A palletizing station stands on a frame whose front cross beam is a folded channel, open below. Side rails butt against the beam's flank, and the beam must not fold up where they push. This part sits inside the beam, in line with a rail's web.

- Beam: 3 mm steel, 250 wide over its top web, 160 deep, inside bend radius 3, with a 35 mm lip turned inward along each lower edge.
- Rail web: 3 mm thick, 160 deep, welded to the beam's flank.
- Load: up to 5 kN from the rail's end, while the foot's reaction acts 125 mm further out, under the beam's middle.
- A Ø4 sensor lead runs along the beam at mid-width and mid-height and must pass.
- It goes in from the beam's open end, before the end is closed.
- Indoors, coated with the frame. 600 a year.

The load arrives off the foot's line, so it twists the beam by 5 kN × 0.125 m = 625 Nm. An open channel answers that by changing shape. A flat plate across the section stops it, and in the plane of the rail's web it takes the push directly.

It is laser cut from 3 mm S235, the same as the beam, so the welds join equal thicknesses. The room inside is 244 × 154 mm. The plate is 243.5 × 153.5, which lets it slide in along the beam and still leaves a gap that a weld closes. Its corners have a 6 mm radius and so clear the beam's 3 mm bends.

The middle of the plate does little, so a 130 × 70 window with corners of 30 mm radius lets the lead through. About 42 mm of plate remains above and below it, and 57 mm at each side.

The model, in CadQuery:

```python
"""Diaphragm. It stands in the outrigger, in line with a side rail's web."""

import cadquery as cq

BEAM_H = 160
BEAM_WALL = 3
OUTRIGGER_W = 250

x, y, corner = OUTRIGGER_W - BEAM_WALL - 0.5, BEAM_WALL + 0.5 - BEAM_H, 2 * BEAM_WALL

window = (
    cq.Workplane("XY", origin=(OUTRIGGER_W / 2, -BEAM_H / 2, 0))
    .rect(130, 70)
    .extrude(BEAM_WALL)
    .edges("|Z")
    .fillet(30)
)

result = (
    cq.Workplane("XY", origin=(BEAM_WALL, y, 0))
    .box(x - BEAM_WALL, -BEAM_WALL - y, BEAM_WALL, centered=False)
    .edges("|Z")
    .fillet(corner)
    .cut(window)
)
```
